This side of a 220 V, 63 A transfer switch's case closes one pole at its middle plane and may reach 8.4 mm out from that seam. As depth/height in mm from the case's back at shaft height, it bears an 8 mm shaft hub at 29.6/0, a 5.6 mm handle axle at 52/0 and a 2.5 mm toggle pivot at 29.6/-29; it holds a 20.8×9 arc chute at 29.6/26.5, 12 mm cages on 2 mm bars with backs at 15.6/53.4, 41.6/41.1 and 41.6/-41.1, and 2.5 mm rivets in the next layer's 4.2×4 spigots at 10.5/43, 27.7/41.3, 56.4/±32.8, 30/-43.2 and 9/-40.8. A 6×1.5 link crosses depth 44 at heights 9 to 16, a cap covers the front to ±22.5, the rail lies behind from -18.7 to 16.5, screws take 2 N m, the hand 30 N, and 100,000 a year work at up to 40 °C.

A shallow tray suits this side: live copper lies just inside it, and the mechanism needs outer bearings. It is injection moulded in flame-retardant PA6, which insulates and lets walls, bearings and rivet seats come from one shot. The side wall is 1.7 mm thick, or 1.4 mm under the air channel outside, and its inside lies 6.7 mm from the seam, which leaves 0.7 mm beside the 12 mm cages.

Each wire mouth and screw hole is cut as a half from the seam, so the mould opens straight across the width without slides. Rings on the floor bear the shaft hub, the handle axle and the toggle pivot.

Ribs 1.5 mm thick wall off the chamber and send arc gas down a duct to slots in the bottom. The wall in front of the contacts has a gap from 8.3 to 16.4 mm high, because the link must pass there. Sockets take the spigots, and counterbores 1.3 mm deep keep the rolled rivet rims below the outside face.

The part in CadQuery (millimetres):

```python
"""Cover. x is the depth and y the height; z runs across from the middle of the case, with the seam at -17.6 and the outside face at -26."""

import cadquery as cq
from math import asin, cos, hypot, radians, sin, tan

DRAFT, WALL, RIB = 0.5, 1.7, 1.5
HALF = 26  # half the width
LINE = -17.6
INSIDE = HALF - WALL
BOTTOM, TOP, END, STEP = -45.8, 59.2, 47.8, 60.2
STEP_FACE, FACE, SHOULDER = 32.4, 58.4, 60
NOSE, NOSE_EDGE, CROWN, CAP_WALL = 22.5, 67.3, 71.7, 1.6  # DIN 43880 nose, 45 high
RAIL_FLOOR, RAIL_LOW, RAIL, RAIL_SLOT = 5.2, -18.7, 35.2, 1.3  # IEC 60715 hat rail, 35 x 7.5
RAIL_HIGH, HOOK, BACK_WALL = RAIL_LOW + RAIL, 14.4, 2
RIVETS = [(10.5, 43), (27.7, 41.3), (56.4, 32.8), (56.4, -32.8), (30, -43.2), (9, -40.8)]
RIVET_D, RIVET_SEAT, BOSS = 2.5, 1.3, 5.6
SPIGOT, SPIGOT_L = 4.2, 4  # gives 5.5 of creepage from live metal to the rivets
PIPS = [(-22.5, 7.6), (-10.3, 7.6), (22, 7.6), (-10.3, -12.8), (22, -12.8)]
BAR_W = 9.2
BAR_T = 2
BAR_TONGUE = 8
BAR_TAB = 6.4
BAR_END = 15.8
LOAD_END = 27
SCREW_L = 9.5
SCREW_HIGH = 2.6
SCREW_HOLE = 6.6
BAR_DEPTH, POCKET, TAB_SKIN = 16.8, 5, 0.7
LIP = BAR_DEPTH - BAR_T - SCREW_L - SCREW_HIGH - 0.15  # wall over the live heads; a test finger enters the hole by 1.75
SOURCE_1, SOURCE_2, LOAD = (FACE - BAR_DEPTH, 41.1, 1), (STEP_FACE - BAR_DEPTH, 53.4, 1), (FACE - BAR_DEPTH, -41.1, -1)
TERMINALS = (SOURCE_1, SOURCE_2, LOAD)
CAGE_W = 12
CAGE_T = 1.6
CAGE_OPEN = 7
AXIS = (SOURCE_1[0] + SOURCE_2[0] + BAR_T) / 2
BAR_GAP = SOURCE_1[0] - AXIS
HUB = 8
TOGGLE_FOOT = 29
TRUNNION = 7
STUB = 2.5
CHUTE_V = 26.5
CHUTE_H = 9
CHUTE_L = 20.8
CHUTE_W = 9
CHEEK_T = 1.2
BEHIND, BEFORE = (AXIS + way * (BAR_GAP + BAR_T + 0.05 + RIB / 2) for way in (-1, 1))  # these walls back the bars
DUCT_WALL = [(BEHIND, 30), (BEHIND, -26), (25.3, -37), (25.3, -48)]
FRONT_WALL = [(BEFORE, 35), (BEFORE, -2), (51.5, -9.5), (51.5, -21.5), (60, -28.3)]
ROOF, VENTS, LINK_WAY = 40.5, (13.6, 16.4, 19.2), (8.3, 16.4)
PIVOT = 52
AXLE = 5.6
LINK_LEVEL = -22.6
LEAD_WAYS = {"J1": (55.2, 27.8), "J2": (23.8, 45), "J3": (55.2, -27.8)}
FOOT = (AXIS, -TOGGLE_FOOT)


def headings(path):
    """The directions of a path's straight pieces."""
    return [(cq.Vector(*q[:2]) - cq.Vector(*p[:2])).normalized() for p, q in zip(path, path[1:])]


def around(corners):
    """Each corner of a polygon with the directions of the edges before and after it."""
    ways = headings([corners[-1], *corners, corners[0]])
    return list(zip(corners, ways, ways[1:]))


def shifted(corner, a, b, d):
    """Where a corner (x, y) or (x, y, radius) lies once its edges have moved to their left."""
    step = cq.Vector(0, 0, 1).cross(a + b) * (d / (1 + a.dot(b)))
    turn = 1 if a.cross(b).z > 0 else -1
    return (corner[0] + step.x, corner[1] + step.y, *[radius - turn * d for radius in corner[2:]])


def inset(corners, d):
    """Moves all edges of a polygon inward."""
    return [shifted(corner, a, b, d) for corner, a, b in around(corners)]


def strip(path, width, radius):
    """The corners of a strip whose middle follows a path with rounded bends."""
    path = [path[0], *[(*p, radius) for p in path[1:-1]], path[-1]]
    ways = headings(path)
    ways = [ways[0], *ways, ways[-1]]
    right, left = ([shifted(c, a, b, d) for c, a, b in zip(path, ways, ways[1:])] for d in (-width / 2, width / 2))
    return right + left[::-1]


def rounded(corners, level):
    """Draws a polygon whose corners are (x, y) or (x, y, radius), anticlockwise."""
    turns = []
    for corner, a, b in around(corners):
        point = cq.Vector(corner[0], corner[1], level)
        if len(corner) == 3:
            radius = corner[2]
            reach = radius * tan(a.getAngle(b) / 2)
            middle = point + (b - a).normalized() * (hypot(radius, reach) - radius)
            turns.append((point - a * reach, middle, point + b * reach))
        else:
            turns.append((point,))
    edges = []
    for turn, following in zip(turns, turns[1:] + turns[:1]):
        if len(turn) == 3:
            edges.append(cq.Edge.makeThreePointArc(*turn))
        if (following[0] - turn[-1]).Length > 1e-6:  # neighbouring arcs may touch
            edges.append(cq.Edge.makeLine(turn[-1], following[0]))
    return cq.Wire.assembleEdges(edges)


def drafted(corners, start, end, draft=DRAFT):
    """A polygon's prism from one level to another, narrowing by the draft on the way."""
    narrowing = abs(end - start) * tan(radians(draft))
    return cq.Workplane(obj=cq.Solid.makeLoft([rounded(corners, start), rounded(inset(corners, narrowing), end)], True))


def posts(points, d, start, end, draft=DRAFT):
    """Round posts or holes between two levels."""
    height = abs(end - start)
    tip = d / 2 - height * tan(radians(draft))
    way = cq.Vector(0, 0, 1 if end > start else -1)
    return cq.Workplane(obj=cq.Compound.makeCompound(
        [cq.Solid.makeCone(d / 2, tip, height, cq.Vector(u, v, start), way) for u, v in points]))


def pad(u0, u1, v0, v1, start, end, draft=DRAFT):
    """A rectangular rib or slot between two levels."""
    (u0, u1), (v0, v1) = sorted((u0, u1)), sorted((v0, v1))
    return drafted([(u0, v0), (u1, v0), (u1, v1), (u0, v1)], start, end, draft)


def nose(less, foot):
    """The corners of the nose's section, less an inset; its crown is one wide bend."""
    half, edge, crown, bend = NOSE - less, NOSE_EDGE - 0.65 * less, CROWN - less, 1 - less / 3
    radius = (half ** 2 + (crown - edge) ** 2) / (2 * (crown - edge))
    centre = crown - radius
    angle = asin((half - bend) / (radius - bend))  # where the crown meets the small bends
    side = centre + (radius - half * sin(angle)) / cos(angle)
    return [(foot, -half), (side, -half, bend), (centre + radius / cos(angle), 0, radius), (side, half, bend), (foot, half)]


def outline():
    front = [(44, END), (44.4, END + 1), (48.5, END + 1), (48.9, END), (FACE, END, 0.6), (FACE, 36), (SHOULDER, 32.5)]
    return [(0, BOTTOM, 0.5), (20.7, BOTTOM), (25.3, -END), *[(c[0], -c[1], *c[2:]) for c in front], *reversed(front),
            (STEP_FACE, END), (STEP_FACE, STEP, 0.8), (23, STEP), (21.7, STEP + 1.1), (17.4, STEP + 1.1), (15, TOP), (0, TOP, 0.5),
            (0, HOOK), (2.4, HOOK), (RAIL_FLOOR - RAIL_SLOT - 0.1, RAIL_HIGH - 0.9), (RAIL_FLOOR - RAIL_SLOT, RAIL_HIGH),
            (RAIL_FLOOR, RAIL_HIGH), (RAIL_FLOOR, RAIL_LOW), (0, RAIL_LOW - 2.4)]


def room():
    """The inside of the case, open toward the cap."""
    front = [(FACE - LIP, END - WALL), (FACE - LIP, 33.6), (SHOULDER - WALL, 31.5), (SHOULDER - WALL, NOSE + 0.1), (CROWN + 2, NOSE + 0.1)]
    back = RAIL_FLOOR + WALL
    return [(BACK_WALL, BOTTOM + WALL), (21, BOTTOM + WALL), (25.6, WALL - END), *[(u, -v) for u, v in front], *reversed(front),
            (STEP_FACE - LIP, END - WALL), (STEP_FACE - LIP, STEP - WALL), (20, STEP - WALL), (19, TOP - 1.3), (BACK_WALL, TOP - 1.3),
            (BACK_WALL, RAIL_HIGH + WALL), (back, RAIL_HIGH + WALL), (back, RAIL_LOW - 1), (BACK_WALL, RAIL_LOW - 3.3)]


def bosses(d):
    """The rivets' bosses; the lowest two run into the bottom wall."""
    r = d / 2
    result = posts(RIVETS[:-2], d, LINE, -INSIDE, -DRAFT)
    for u, v in RIVETS[-2:]:
        result = result.union(drafted([(u - r, v - r - 0.9), (u + r, v - r - 0.9), (u + r, v + r, r), (u - r, v + r, r)],
                                      LINE, -INSIDE, -DRAFT))
    return result


def pole_ribs(floor, pole):
    """One side of a pole's chamber. Arc gas rises through the chutes, passes beside the long bar and leaves by a duct down the back;
    the roof keeps it from the leads, and the front wall from handle and flags."""
    walls = drafted(strip(DUCT_WALL, RIB, 3), floor, pole).union(drafted(strip(FRONT_WALL, RIB, 3), floor, pole))
    walls = walls.union(pad(0, AXIS + 2.5, ROOF, ROOF + RIB, floor, pole))
    for bar, screw, out in TERMINALS:
        rear, inner = bar - CAGE_OPEN - CAGE_T - 0.2, screw - out * POCKET
        walls = walls.union(pad(rear - RIB, bar + BAR_DEPTH, inner, inner - out * RIB, floor, pole))
        walls = walls.union(pad(rear - RIB, rear, inner - out * RIB, screw + out * (POCKET + 1), floor, pole))
    for wall, face in ((BEHIND, AXIS - BAR_GAP), (BEFORE, AXIS + BAR_GAP)):  # the bars' ends stand on ledges
        walls = walls.union(pad(wall, face, BAR_END - 0.1, BAR_END - 0.1 - RIB, floor, pole))
    walls = walls.union(pad(LOAD[0] - 2, LOAD[0] + 1.2, 0.1 - LOAD_END, 0.1 - LOAD_END + RIB, floor, pole))
    ribs = walls.intersect(drafted(inset(room(), -0.5), floor, pole))

    for bar, screw, out in TERMINALS:
        for v in (screw - 3, screw + 3):  # they take the screwdriver's torque
            ribs = ribs.union(pad(bar - CAGE_OPEN - 1, bar + SCREW_L + 2, v - 0.6, v + 0.6, floor, pole - CAGE_W / 2 - 0.15))

    level = pole - BAR_W / 2 - 0.1
    length, height = CHUTE_L / 2, CHUTE_H / 2
    nest = (
        pad(BEHIND, BEFORE, CHUTE_V - height, CHUTE_V - height - 1.2, floor, level)
        .union(pad(AXIS - length - 1.2, AXIS + length + 1.2, CHUTE_V - height - 1.2, CHUTE_V + height + 1.2, floor, level))
        .cut(pad(AXIS - length - 0.1, AXIS + length + 0.1, CHUTE_V - height - 0.1, CHUTE_V + height + 0.1, floor, level, -DRAFT))
    )
    ribs = ribs.union(nest)
    ribs = ribs.union(pad(AXIS - length - 0.5, AXIS + length + 0.5, CHUTE_V - 0.6, CHUTE_V + 0.6,
                          floor, pole - CHUTE_W / 2 - CHEEK_T - 0.1))
    return ribs.union(ring(FOOT, STUB + 2.8, STUB + 0.15, floor, pole - TRUNNION / 2 - 0.2))


def ring(centre, d, bore, start, end):
    """A round post with a bore."""
    return posts([centre], d, start, end).cut(posts([centre], bore, start, end, -DRAFT))


def pole_openings(body, pole):
    """Half of each terminal's openings, cut from the seam."""
    for bar, screw, out in TERMINALS:
        wall, rib = (screw + out * 4, screw + out * 9), screw - out * POCKET
        body = body.cut(pad(bar - CAGE_OPEN - 0.2, bar, *wall, pole, pole - CAGE_W / 2 + CAGE_T))  # wire mouth
        tab_end = out * (END - TAB_SKIN) if bar > AXIS else wall[1]  # the wall covers the short bars' ends
        body = body.cut(pad(bar - 1, bar + BAR_T + 0.1, wall[0], tab_end, pole, pole - BAR_TAB / 2 - 0.1))
        body = body.cut(pad(bar - 0.1, bar + BAR_T + 0.1, rib + out, rib - out * (RIB + 1), pole, pole - BAR_TONGUE / 2 - 0.1))
        length = 2 * LIP + 1
        body = body.cut(cq.Solid.makeCylinder(
            SCREW_HOLE / 2, length, cq.Vector(bar + BAR_DEPTH - length / 2, screw, pole), cq.Vector(1, 0, 0)))
    bar, lead = SOURCE_2[0], LEAD_WAYS["J1"][1]
    body = body.cut(pad(bar - 0.1, bar + BAR_T + 0.1, ROOF - 1, ROOF + RIB + 1, pole, pole - BAR_W / 2 - 0.1))
    body = body.cut(pad(BEFORE - 1, BEFORE + 1, lead - 2, lead + 2, pole, pole - 2))  # the bar shuts this way for its lead
    for u in VENTS:
        body = body.cut(pad(u - 0.7, u + 0.7, BOTTOM - 2, BOTTOM + 3, pole, pole - 5))
    return body


def tray_blank():
    """The outside of the cover, with its air channel and two strip-length scales."""
    firsts = (45.6, -33.3)
    relief = (
        cq.Workplane("XY", origin=(0, 0, -HALF))
        .polyline([(14.8, -50), (46.8, -50), (46.8, -26.5), (FACE, -14.5), (FACE, 14.5), (46.8, 26.5), (46.8, 63), (14.8, 63),
                   (14.8, 32), (11.3, 20), (11.3, -20), (14.8, -32)])
        .close()
        .pushPoints([(50.7, first) for first in firsts])
        .rect(4, 0.5)
        .pushPoints([(50.7, first - 2.7 * i) for first in firsts for i in range(1, 5)])
        .rect(2, 0.5)
        .extrude(0.3)
    )
    return (
        drafted(outline(), LINE, -HALF)
        .union(drafted(nose(CAP_WALL + 0.1, SHOULDER - 1), LINE, -HALF))
        .cut(relief)
        .cut(posts(RIVETS, 4.2, -HALF, RIVET_SEAT - HALF))
        # step in the recess
        .cut(pad(RAIL_FLOOR - 1, RAIL_FLOOR + 0.25, RAIL_LOW + 0.2, HOOK, -20.9, -HALF, -DRAFT))
    )


# a tray with rivet bosses
cover = tray_blank().cut(drafted(room(), LINE, -INSIDE)).union(bosses(BOSS))
cover = cover.union(pole_ribs(-INSIDE, LINE))
cover = cover.cut(posts(RIVETS, RIVET_D + 0.2, RIVET_SEAT - HALF, LINE, -DRAFT))
cover = cover.cut(posts(RIVETS, SPIGOT + 0.15, LINE, LINE - SPIGOT_L - 0.2))
cover = pole_openings(cover, LINE)
cover = cover.cut(pad(AXIS + BAR_GAP - 1, BEFORE + 1, *LINK_WAY, LINE, -INSIDE))
for centre, journal in ((PIVOT, AXLE), (AXIS, HUB)):  # bearings of handle and arm
    cover = cover.union(ring((centre, 0), journal + 2.8, journal + 0.15, -INSIDE, LINK_LEVEL - 0.1))

# small pips on the floor of the rail recess
for x, v in PIPS:
    if -HALF < x < LINE:
        middle = RAIL_FLOOR + 0.22 + (LINE - x) * tan(radians(DRAFT)) + 0.35
        cover = cover.union(cq.Workplane(obj=cq.Solid.makeCylinder(0.7, 1, cq.Vector(middle - 0.5, v, x), cq.Vector(1, 0, 0))))

result = cover
```
